A toy robot's head nods back when it is hit, and a switch counts the blow. You design the fixed neck inside it. Datum: floor under the waist, x left, y back, z up, mm.

- Torso: the roof lies between z = 185.8 and 187.3. Its opening is x = ±3.4, y = -4.1 to 3.1, split at y = 0, so the neck can be laid in before the front closes.
- Head: swings on a 2.0 x 12 steel pin along x at y = -5, z = 209. Its bearings start at x = ±3.6. Near z = 190 it stops against the neck, at y = 3 at rest and y = -4 after 10 degrees.
- Switch: body 5.8 square and 5.5 deep, face at y = -6.5, centred on x = 1, z = 197, plunger forwards. Tails reach 3 mm behind it; two leads go down into the torso.

A child may push the face back with 20 N at z = 200. We build 100,000 a year.

One moulded ABS piece can hold pin, switch and leads if it is drawn sideways, along the pin. All its pockets then open to one side and it needs no slides.

It is 6.6 mm wide, to pass between the head's bearings. The foot is forked front and back: lips 3 mm long lie above and below the torso's roof in a 1.75 mm slot. Closing the torso traps it without a screw.

The switch drops into its pocket from the side and bears on a rim at the back, so a blow can't push it in. The pocket stays open at the side and in front, so the switch is cemented in. Behind it is room for the tails, and a channel takes the leads down the neck. The pin sits in a 2.03 mm hole with plastic all round.

The channel leaves two 1.3 x 6.6 mm flanges and a 1.4 mm web just above the roof, about 152 mm4. The push gives 20 x 14 x 3.5 / 152 = 6 MPa there, well within what ABS bears. The lips, about 10 mm apart, take 20 x 14 / 10 = 28 N each and bend the thin flanges at their roots, so the foot is to be tested.

CAD program (build123d, mm):

```python
"""Neck bracket. Its forked foot grips the torso's top wall; it holds the hit switch and the head's pin."""

import math
from build123d import *

WALL = 1.5
RIB = 1.2
FINE_DRAFT = 0.6
SHAFT_SEAT = 2.03
NECK_Z = 187.3
HEAD_Y = -5
HEAD_PIVOT = 209
NECK_W, NECK_Y = 6.6, (-4, 3)
HIT = (1, -6.5, 197)  # the middle of the hit switch's face
SWITCH_W = 5.8
SWITCH_H = 5.5
SWITCH_TAILS = 3


def point(axis, at, t):
    """The point that lies at t along the axis and at the pair 'at' on the other two."""
    return {"x": (t, *at), "y": (at[0], t, at[1]), "z": (*at, t)}[axis]


def rectangle(x0, x1, y0, y1):
    return [(x0, y0), (x1, y0), (x1, y1), (x0, y1)]


def sewn(polygons):
    return Solid(Shell([Face(Wire.make_polygon(p)) for p in polygons])).fix()


def inset(outline, by):
    turn = math.copysign(1, sum(p[0] * q[1] - p[1] * q[0] for p, q in zip(outline, outline[1:] + outline[:1])))
    normals = [(turn * (p[1] - q[1]) / math.dist(p, q), turn * (q[0] - p[0]) / math.dist(p, q)) for p, q in zip(outline, outline[1:] + outline[:1])]
    return [tuple(v + by * (a + b) / (1 + m[0] * n[0] + m[1] * n[1]) for v, a, b in zip(p, m, n)) for p, m, n in zip(outline, normals[-1:] + normals, normals)]


def prism(outline, axis, start, end, draft=FINE_DRAFT):
    """An outline extruded from start to end; it narrows by the draft, or widens if that is negative."""
    low = [point(axis, p, start) for p in outline]
    high = [point(axis, p, end) for p in inset(outline, abs(end - start) * math.tan(math.radians(draft)))]
    return sewn([low, high, *([low[i - 1], low[i], high[i], high[i - 1]] for i in range(len(low)))])


def post(at, axis, start, end, d, draft=FINE_DRAFT):
    """A round post, d across at start, which narrows by the draft."""
    base, length = Plane(point(axis, at, start), z_dir=point(axis, (0, 0), end - start)), abs(end - start)
    if not draft:
        return Solid.make_cylinder(d / 2, length, base)
    return Solid.make_cone(d / 2, d / 2 - length * math.tan(math.radians(draft)), length, base)


(front, back), (x, y, z), half = NECK_Y, HIT, SWITCH_W / 2 + 0.03
base = y + SWITCH_H + 0.05
tails = base + SWITCH_TAILS + 0.3
foot = [(3, NECK_Z - WALL - 2.2), (3, NECK_Z - WALL - 0.2), (0, NECK_Z - WALL - 0.2), (0, NECK_Z + 0.05), (3, NECK_Z + 0.05), (3, NECK_Z + 1.9), (0, NECK_Z + 1.9)]
crest = [(back, 193), (tails + RIB, 194.5), (tails + RIB, 200.5), (HEAD_Y + 2.7, HEAD_PIVOT + 1.4), (HEAD_Y + 1.2, HEAD_PIVOT + 2.7), (HEAD_Y - 1.2, HEAD_PIVOT + 2.7), (HEAD_Y - 2.7, HEAD_PIVOT + 1.4),
         (HEAD_Y - 2.7, 205), (y, 202), (y, 192.8), (front, 192.8)]
outline = [*((back + u, v) for u, v in foot), *crest, *((front - u, v) for u, v in foot[::-1])]
pockets = [rectangle(y - 1, base, z - half, z + half), rectangle(front + 1.3, back - 1.3, 180, z - half + 0.2), [(y + 1.3, z + half + 1.3), (1, z + half + 1.3), (HEAD_Y + 2.3, 206.3), (HEAD_Y - 1.3, 206.3)]]
with BuildPart() as part:
    add(prism(outline, "x", -NECK_W / 2, NECK_W / 2))
    add([*(prism(p, "x", x - SWITCH_W / 2, NECK_W, -FINE_DRAFT) for p in pockets), post((HEAD_Y, HEAD_PIVOT), "x", -NECK_W, NECK_W, SHAFT_SEAT, 0)], mode=Mode.SUBTRACT)
    # Room for the switch's tails and their leads, which it opens to the channel below; the switch bears on its rim
    add(prism([(base - 1, z - half), (back - 1.3, z - half - 1), (tails, z - 2), (tails, z + 2), (base - 1, z + 2)], "x", x - SWITCH_W / 2 + 0.8, NECK_W, -FINE_DRAFT), mode=Mode.SUBTRACT)

result = part.part
```
